- By hand, it sets a transformer's tap switch: lift, turn, drop into one of five notches 15° apart.
- Heights count from the floor on which it rests, inside a fixed crown of 52 mm bore and 64 mm outside. Notches are 4.3 wide with floors at 1, teeth reach 12, end walls 18.
- A 4 x 24 dowel pin in the handle engages the notches, and the end walls must always stop it.
- It drives a 13.94 mm shaft through a cross pin at 31, a 4 mm slotted spring pin (ISO 8752), 26 long.
- A spring, 17 mm outside and 21 long, presses it down from a 20 mm shim whose underside is at 28.
- A rain cap, 68.5 mm wide and 49 deep inside, has its ceiling at 37. Its mating thread ends at -3, and it must not reach that thread over a handle left between notches.
- Torque 2 N m; outdoors; 600 a year.

The heights here follow from how far the handle lifts. The dowel sits with its underside at 1.5. It must rise over the teeth at 12 yet stay below the end walls at 18. A slot 4.8 wide and 16.8 long across the hub, its lower end at 17, lets the cross pin drive the handle and ends the lift at 12 mm at most, with the dowel between 13.5 and 17.5. Outside the shaft the spring pin opens to as much as 4.6; a slot of 4.4 would be 0.2 too narrow for that and could jam the handle. The thickest pin ends the lift at 11.7, and the dowel still clears the teeth by 1.2.

The handle is 36 high, 1 mm under the cap's ceiling. Left on a tooth it stands 10.5 higher, at 46.5, and holds the cap's lip at -2.5, 0.5 mm short of the thread.

The base is 50 mm across and turns freely in the crown. Two wings, 10 wide and 64 over all, start at 20 and so clear the end walls by 2 mm. At 27 mm from the axis, 2 N m takes 37 N on each. A 20.5 mm well from the top houses spring and shim.

I turn it from aluminium, mill wings and slot, drill the dowel's press fit and leave it bare, as this alloy stands the weather.

The model, in CadQuery:

```python
"""Tap handle. Its heights count from 18 below the floor on which it rests."""

import cadquery as cq

BARREL_M = 70
CROWN_FLOOR = 18
CROWN_TOP = 36
SHAFT_D = 14
CROSS_PIN_D = 4
PIN_SLOT_W = 4.8  # outside the shaft the spring pin opens to as much as 4.6
SHIM_T = 1
HANDLE_D, HANDLE_HUB, HUB_Z, HANDLE_TOP, HANDLE_WELL, HANDLE_LIFT, HANDLE_PIN_Z = 50, 26, 33, 54, 20.5, 12, 49
WING_SPAN, WING_W, WING_Z, WING_ROOT_R = 64, 10, CROWN_TOP + 2, 4.5
POINTER_D = 4
POINTER_Z = 21.5
POINTER_PRESS = 0.03
HANDLE_SPRING = dict(wire=1, outer=17, active_coils=4, free_length=36, fitted_length=21)  # 8 N, 14 N when lifted
SHIM_Z = HANDLE_PIN_Z - CROSS_PIN_D / 2 - SHIM_T
HANDLE_SPRING_Z = SHIM_Z - HANDLE_SPRING["fitted_length"]


def ring(outer, bore, height, z):
    return cq.Workplane("XY", origin=(0, 0, z)).circle(outer / 2).circle(bore / 2).extrude(height)


def handle_wings():
    hub_r = HANDLE_HUB / 2
    roots = cq.selectors.BoxSelector((-hub_r, -hub_r, HUB_Z), (hub_r, hub_r, HANDLE_TOP))
    return (
        cq.Workplane("XY", origin=(0, 0, HUB_Z))
        .slot2D(WING_SPAN, WING_W)
        .extrude(HANDLE_TOP - HUB_Z)
        .union(cq.Workplane("XY", origin=(0, 0, HUB_Z)).circle(hub_r).extrude(HANDLE_TOP - HUB_Z))
        .edges("|Z")
        .edges(roots)
        .fillet(WING_ROOT_R)
    )


def handle_slot():
    """The cross pin drives in this slot and ends the lift."""
    z = HANDLE_PIN_Z - (HANDLE_LIFT + CROSS_PIN_D - PIN_SLOT_W) / 2
    return (
        cq.Workplane("XZ", origin=(0, 0, z))
        .slot2D(HANDLE_LIFT + PIN_SLOT_W, PIN_SLOT_W, 90)
        .extrude(HANDLE_HUB, both=True)
    )


pointer_hole = (
    cq.Workplane("YZ", origin=(0, 0, POINTER_Z))
    .circle((POINTER_D - POINTER_PRESS) / 2)
    .extrude(HANDLE_D / 2)
)

handle = (
    cq.Workplane("XY", origin=(0, 0, CROWN_FLOOR))
    .circle(HANDLE_D / 2)
    .extrude(HUB_Z - CROWN_FLOOR)
    .union(handle_wings())
    .cut(ring(BARREL_M, HANDLE_D, WING_Z - HUB_Z, HUB_Z))  # the wings clear the crown
    .faces(">Z")
    .workplane(origin=(0, 0, HANDLE_TOP))
    .cboreHole(SHAFT_D, HANDLE_WELL, HANDLE_TOP - HANDLE_SPRING_Z)
    .cut(handle_slot())
    .cut(pointer_hole)
)

result = handle
```
